One finger presses this handle down 2 mm to unlatch a filter cover and then pulls the cover open by it. Measured from the cover's centre and face, the finger reaches it through a window 38 mm wide, from height 59.6 to 65.8; above that a finger recess 26 mm wide fills the middle, and behind the cover four 2.4 mm headed studs, 17.5 and 34.5 mm either side at height 72.3, leave a slideway from depth 3.5 to 5.1. It must catch behind two fixed bars, 26 mm either side, each 9.6 mm wide with its lower edge at height 73.7, depth 3.6 to 5.2, on posts 6.4 mm apart, and hold 12.5 N at each; springs push it up 52.5 mm either side at height 74.1, the cover must shut by a plain push, and 50,000 are needed a year.

The pull to open acts forward, so the catch releases downward and a tug on the cover cannot free it. Two hooks, 5 mm wide, catch the bars by 1.2 mm, which leaves 0.8 mm of the travel to spare. Their backs are ramped at 30°, so a push on the cover drives the handle down and past the bars.

Everything hangs on a 1.4 mm plate that slides under the stud heads. Open notches clear the studs, and their lower ends stop the handle at the top. Further notches clear the fixed bars, and through these the mould forms the hooks' faces, so a two-plate injection mould in PC-ABS V0 needs no slide.

Each hook pulls midway between studs 17 mm apart, where a 1.1 mm fin keeps stress near 24 MPa. Two 4 mm arms pass the recess and carry the 35 mm bar, whose finger pad falls 0.3 mm toward the back to hook a fingertip.

The part in CadQuery (millimetres):

```python
"""Latch handle."""

from math import radians, tan
import cadquery as cq

WALL = 1.8
DRAFT = 1
PLAY = 0.3
BAR_W, BAR_R, BAR_Z, PAD_W, PAD_FALL, SEAM, BAR_WALL = 35, 1.8, 63.4, 25, 0.3, 0.4, 1.2
PLATE_Y, PLATE_T, PLATE_LOW, PLATE_TOP, ARM_W = 3.6, 1.4, 67.8, 75.2, 4
HOOK_X, HOOK_W, HOOK_Z, HOOK_T, HOOK_END, HOOK_RAMP, CATCH = 26, 5, 71.9, 1.6, 8.7, 30, 1.2
KEEPER_Z = 73.7
KEEPER_T = 1.6
KEEPER_GAP = 6.4
STUD_D, STUD_Z, STUD_PITCH, FIN_T = 2.4, 72.3, 17, 1.1
SPRING_X = 38.5
SPRING_WIRE = 0.6
SPRING_ARM = 14
SEAT_W = 2.5
BAR_LOW, PLATE_BACK, KEEPER_W = BAR_Z - BAR_R, PLATE_Y + PLATE_T, KEEPER_GAP + 2 * KEEPER_T
STUD_X = [HOOK_X - STUD_PITCH / 2, HOOK_X + STUD_PITCH / 2]
PLATE_END = SPRING_X + SPRING_ARM + 0.5
SEAT_Z = STUD_Z + STUD_D / 2 + SPRING_WIRE  # a spring's coil hangs on a peg, and both its legs press up
FLANGE_Y = 5.2


def across(y):
    """A workplane parallel to the front and y behind it; it faces forward."""
    return cq.Workplane("XZ", origin=(0, y, 0))


inner, crest, face = BAR_W / 2 - ARM_W, KEEPER_Z + CATCH, FLANGE_Y + PLAY / 2

# notched for two studs and the keeper between them
plate = (
    across(PLATE_Y)
    .polyline([(0, BAR_LOW), (BAR_W / 2, BAR_LOW), (BAR_W / 2, PLATE_LOW), (PLATE_END, PLATE_LOW), (PLATE_END, PLATE_TOP),
               (inner, PLATE_TOP), (inner, BAR_LOW + BAR_WALL), (0, BAR_LOW + BAR_WALL)])
    .close()
    .extrude(-PLATE_T)
    .edges("|Y")
    .filter(lambda e: abs(e.Center().z - PLATE_LOW) < 0.01)
    .fillet(1)
)
stud_notches = (
    across(PLATE_Y)
    .pushPoints([(x, STUD_Z + PLAY / 2 + STUD_D) for x in STUD_X])
    .slot2D(3 * STUD_D + PLAY, STUD_D + PLAY, 90)
    .extrude(-PLATE_T)
)
keeper_notch = (
    across(PLATE_Y)
    .center(HOOK_X, HOOK_Z + HOOK_T + KEEPER_W / 2)
    .rect(KEEPER_W + KEEPER_GAP - HOOK_W, KEEPER_W)
    .extrude(-PLATE_T)
)

# hook: square in front, ramped behind
land = face + 0.4
hook = (
    cq.Workplane("YZ", origin=(HOOK_X, 0, 0))
    .polyline([(PLATE_BACK, HOOK_Z), (HOOK_END, HOOK_Z + 0.1), (HOOK_END, crest - (HOOK_END - land) * tan(radians(HOOK_RAMP))),
               (land, crest), (face, crest), (face, HOOK_Z + HOOK_T), (PLATE_BACK, HOOK_Z + HOOK_T)])
    .close()
    .extrude(HOOK_W / 2, both=True)
)

# a fin carries the hook's load to the studs
fin = (
    across(PLATE_Y)
    .center(HOOK_X, HOOK_Z + HOOK_T / 2)
    .rect(STUD_PITCH - STUD_D - 2 * PLAY, FIN_T)
    .extrude(PLATE_T, taper=DRAFT)
)

# seat for the spring's moving leg
seat = (
    across(PLATE_Y)
    .center(PLATE_END - SEAT_W / 2, (PLATE_TOP + SEAT_Z) / 2)
    .rect(SEAT_W, PLATE_TOP - SEAT_Z)
    .extrude(PLATE_Y - WALL - 0.1)
)

wing = plate.cut(stud_notches).cut(keeper_notch).union(hook).union(fin).union(seat)

bar = (
    cq.Workplane("YZ")
    .moveTo(PLATE_Y, BAR_Z - BAR_R)
    .lineTo(BAR_R, BAR_Z - BAR_R)
    .threePointArc((0, BAR_Z), (BAR_R, BAR_Z + BAR_R))
    .lineTo(PLATE_Y, BAR_Z + BAR_R)
    .close()
    .extrude(BAR_W / 2, both=True)
)

# seams between the finger pad and the ends
for x in (PAD_W / 2, -PAD_W / 2):
    seam = (
        cq.Workplane("YZ", origin=(x, PLATE_Y, BAR_Z))
        .rect(2 * PLATE_Y + SEAM, 2 * BAR_R + SEAM)
        .slot2D(2 * (PLATE_Y - SEAM), 2 * (BAR_R - SEAM))
        .extrude(SEAM / 2, both=True)
    )
    bar = bar.cut(seam)

# the pad falls toward the recess, so a fingertip hooks on it
fall = (
    cq.Workplane("YZ", origin=(0, BAR_R, BAR_Z + BAR_R))
    .polyline([(0, 0), (PLATE_Y - BAR_R, -PAD_FALL), (PLATE_Y - BAR_R, 0)])
    .close()
    .extrude(PAD_W / 2, both=True)
)

# cored from behind
core = (
    across(PLATE_Y)
    .center(0, BAR_Z)
    .rect(PAD_W - 2 * BAR_WALL, 2 * (BAR_R - BAR_WALL))
    .extrude(PLATE_Y - BAR_WALL, taper=DRAFT)
)

latch = bar.cut(fall).cut(core).union(wing).union(wing.mirror("YZ"))

result = latch
```
